On a tile saw the table rolls along a rail. At each end of the rail one piece must carry the rail's seat and stop the table. Distances run inward from the frame's outer side and up from the bench.

- It stands flat against the outer side of a cross member that is 40 mm high.
- Beside it a post leans inward by 7.5 degrees; the post's inner face is 36 mm in at a height of 5 mm, and 52 mm in at 125 mm.
- The rail's seat is a steel block 30 mm wide and 10 mm thick, centred 110 mm in, its top at 126 mm.
- A table roller of 36 mm diameter and 14 mm width, with an 8 mm wide groove round its middle, centred 124 mm in and 170 mm up, arrives square to the piece. Someone leaning on the table pushes it with 200 N.
- The table passes above, so stay below 190 mm.
- Wet and gritty; 6,000 a year.

Everything this piece meets lies in or against one plane, so it is a flat plate: 6 mm mild steel, laser-cut, welded to post and cross member, and powder coated with the frame.

Its outer edge follows the post's lean from 5 to 125 mm, which gives a weld about 120 mm long. From there the plate reaches inward behind the rail's seat. Its lower edge slopes up from the cross member, as there is nothing to hold in that corner.

Above the seat a 48 mm wide upright rises to 176 mm. That is 6 mm above the roller's axis, so the roller's foremost point meets the plate, with the 3 mm rim on one side of its groove. With 200 N at 170 mm, the upright bends about the seat's top, 44 mm lower: 200 x 44 / (48 x 6² / 6) = 31 MPa. There is no buffer, so hard knocks go straight into the plate.

The model, in FreeCAD:

```python
"""Near stop."""

from math import cos, radians, tan
import FreeCAD as App
import Part
from FreeCAD import Vector

POST = 35
POST_LEAN = 7.5
STEEL_PLATE = 6


def slope(angle):
    return tan(radians(angle))


def post_face(z):
    """A point on a post's inner face: how far in from the frame's side, and how high."""
    return POST / cos(radians(POST_LEAN)) + z * slope(POST_LEAN), z


t = STEEL_PLATE

outline = [post_face(5), (44, 5), (124, 91), (124, 176), (76, 176), (76, 125), post_face(125)]
points = [Vector(x, y, 0) for x, y in outline]
piece = Part.Face(Part.makePolygon(points + points[:1])).extrude(Vector(0, 0, t))

# a radius at each free corner; the three at the post and the cross member stay sharp
for (x, y), r in (((124, 91), 20), ((124, 176), 4), ((76, 176), 8), ((76, 125), 3)):
    middle = Vector(x, y, t / 2)
    corner = min(piece.Edges, key=lambda e: e.CenterOfMass.distanceToPoint(middle))
    piece = piece.makeFillet(r, [corner])

result = piece
Part.show(result)
```
